A door leaf needs its weather face and both upright edges. The leaf is 902 mm wide and 50 mm thick, and is painted. Heights are from the floor, x from the hinge edge, depths from the front.

- A rear skin nests inside this part; its bends begin 4.5 mm before the leaf's back.
- A 1.5 mm cap closes the top, its upper face at 2,036.
- The leaf's underside is at 17. Below it lies a sill 13 high, whose front slopes down at 45 degrees to the floor, with its toe in line with the leaf's front. Rain must drip in front of it, and an uneven floor needs 10 mm clearance.
- Window frame: 300 x 400, centred at x 451, height 1,630.
- Key reader at x 831, height 898: a nut 22 mm across corners passes through, with four M4 screws on 30 x 48.
- Hinge edge: two 8 mm stud spigots, 21 deep, at 650 and 1,300.
- A handle pull of 1,000 N reaches it through welded pads.
- 800 a year.

Face and edges in one piece leave no joint on the weather side, so this is a tray: 1.52 mm galvanised DX51D, laser cut and folded twice on the brake at 3 mm inside radius.

The folded edges run back 45.5 mm and stop where the rear skin's bends begin. That puts the seam between the two skins at the back, where it can be welded and ground.

At the foot the face carries on 7 mm below the leaf as a skirt, down to 10 mm above the floor. Behind it the folded edges are cut back to 6 mm deep, so they clear the sill. The skirt's lower edge lies 0 to 1.5 mm deep, though, right over the sill's toe: water drips onto the foot of the slope and runs off forward, but doesn't fall in front of the sill as asked. For that the sill's front must start 3 mm further back.

The window opening is 304 x 404 mm, 2 mm clear of its frame on every side. The reader gets a 24 mm hole for the nut and four 4.5 mm screw holes. The stud holes are 8.5 mm, so that the studs are located by the strip behind and not by thin sheet. All holes are cut in the flat blank.

The part in FreeCAD (millimetres):

```python
"""Front skin. x = 0 is the frame's outer edge, 64 mm before the leaf's hinge edge; y = 0 is the leaf's front, and z = 0 the floor."""

import FreeCAD as App
import Part
from FreeCAD import Vector

SKIN = 1.52
BEND_R = 3  # inside radius, or one thickness in plate
CLEAR = {4: 4.5, 5: 5.5, 6: 6.6, 8: 9, 12: 13}  # clearance holes, ISO 273
HEIGHT = 2100
CASING = 60
GAP = 4
LEAF_W = 902
LEAF_X = CASING + GAP
OPEN_Z = HEIGHT - CASING
SILL_H = 13
LEAF_T = 50
SKIRT_LIP = 6
SKIRT_Z, BOTTOM, TOP = 10, SILL_H + GAP, OPEN_Z - GAP - SKIN  # the skirt clears an uneven floor, and a cap lies on the skins' top edges
STRIP_Y = 21
STUD_Z = (650, 1300)
SPIGOT_D = 8
WINDOW_X, WINDOW_Z = LEAF_X + LEAF_W / 2, 1630
RIM_W = 300
RIM_H = 400
CUT_W = RIM_W + 4
CUT_H = RIM_H + 4
READER_X = 895
READER_Z = 898
READER_HOLES = [(x, z) for x in (-15, 15) for z in (-24, 24)]
SOCKET_CLEAR = 24


def cut_box(x, y, z):
    """A box between two values on each axis."""
    size = [abs(a - b) for a, b in (x, y, z)]
    return Part.makeBox(*size, Vector(min(x), min(y), min(z)))


def round_front(box, radius):
    """Fillet a box's two upright front edges."""
    front = box.BoundBox.YMin
    edges = [
        e
        for e in box.Edges
        if all(abs(v.Y - front) < 1e-3 for v in e.Vertexes)
        and abs(e.Vertexes[0].X - e.Vertexes[-1].X) < 1e-3
    ]
    return box.makeFillet(radius, edges)


def front_pan(x, w):
    """A leaf's front skin, whose skirt hangs in front of the sill."""
    y = LEAF_T - SKIN - BEND_R
    outside = round_front(cut_box((x, x + w), (0, y), (SKIRT_Z, TOP)), BEND_R + SKIN)
    inside = round_front(
        cut_box((x + SKIN, x + w - SKIN), (SKIN, LEAF_T), (SKIRT_Z - 1, TOP + 1)),
        BEND_R,
    )
    return outside.cut(inside).cut(cut_box((x, x + w), (SKIRT_LIP, LEAF_T), (0, BOTTOM)))


window = cut_box(
    (WINDOW_X - CUT_W / 2, WINDOW_X + CUT_W / 2),
    (0, SKIN),
    (WINDOW_Z - CUT_H / 2, WINDOW_Z + CUT_H / 2),
)
reader = [Part.makeCylinder(SOCKET_CLEAR / 2, SKIN, Vector(READER_X, 0, READER_Z), Vector(0, 1, 0))]
reader += [
    Part.makeCylinder(CLEAR[4] / 2, SKIN, Vector(READER_X + x, 0, READER_Z + z), Vector(0, 1, 0))
    for x, z in READER_HOLES
]
spigot_holes = [
    Part.makeCylinder((SPIGOT_D + 0.5) / 2, SKIN, Vector(LEAF_X, STRIP_Y, z), Vector(1, 0, 0))
    for z in STUD_Z
]

result = front_pan(LEAF_X, LEAF_W).cut([window] + reader + spigot_holes)
Part.show(result)
```
